The headstock of a welding positioner is a box with the table's motor and gear case inside. This is its rear wall, through which both are serviced.

- Fits between two steel side plates 500 mm apart, stands on the foot plate, and ends 712 mm above it, where a sloping roof plate begins
- Takes a bolted door of 3 mm sheet, 450 × 640 mm, centred 355 mm above the foot
- Door screws: six M6 × 12, at 214 mm either side of the middle and 46, 355 and 664 mm above the foot
- A gear case of 290 × 210 mm and a motor 130 mm square must pass through
- The table's peak torque of 2,450 N m racks the box; the front wall bears it, and this wall keeps the sides square
- 40 a year

This wall has to be mostly opening and still tie the sides together, so I treat it as a frame. It is one piece of 10 mm S235 plate, laser cut to 500 × 712 mm and welded to the foot plate and both sides.

The window is 406 × 596 mm, which leaves the door a 22 mm overlap all round. The gear case passes with room for hands. What remains is 47 mm wide at the sides, 57 mm below and 59 mm above. The window's corners have a 12 mm radius, because a racked frame is stressed most there.

The six door screws run in threads cut straight into the plate. Through a 3 mm door an M6 × 12 engages 9 mm, one and a half diameters, so no nuts or inserts are needed. The threads lie in the middle of the overlap, 11 mm or more from the window's edge.

CAD program (CadQuery, mm):

```python
"""Head back, drawn lying flat: y runs up from the foot plate, and z outward to the door."""

import cadquery as cq

HEAD_W = 520
HEAD_KNEE = 712
HEAD_T = 10
HEAD_INNER = HEAD_W - 2 * HEAD_T
DOOR = (450, 640)
HATCH_LAP = 22
DOOR_AT = (0, 355)


def hatch_screws(size, centre=(0, 0)):
    width, height = size[0] - HATCH_LAP, size[1] - HATCH_LAP
    corners = [(centre[0] + a * width / 2, centre[1] + b * height / 2) for a, b in ((-1, -1), (1, -1), (1, 1), (-1, 1))]
    middles = [(centre[0], centre[1] + s * height / 2) if width > height else (centre[0] + s * width / 2, centre[1]) for s in (1, -1)]
    return corners + middles


window = (
    cq.Workplane("XY", origin=(*DOOR_AT, 0))
    .rect(DOOR[0] - 2 * HATCH_LAP, DOOR[1] - 2 * HATCH_LAP)
    .extrude(HEAD_T)
    .edges("|Z")
    .fillet(12)
)

result = (
    cq.Workplane("XY")
    .center(0, HEAD_KNEE / 2)
    .rect(HEAD_INNER, HEAD_KNEE)
    .extrude(HEAD_T)
    .cut(window)
)

screws = cq.Workplane("XY").pushPoints(hatch_screws(DOOR, DOOR_AT)).circle(6 / 2).extrude(HEAD_T)
result = result.cut(screws)
```
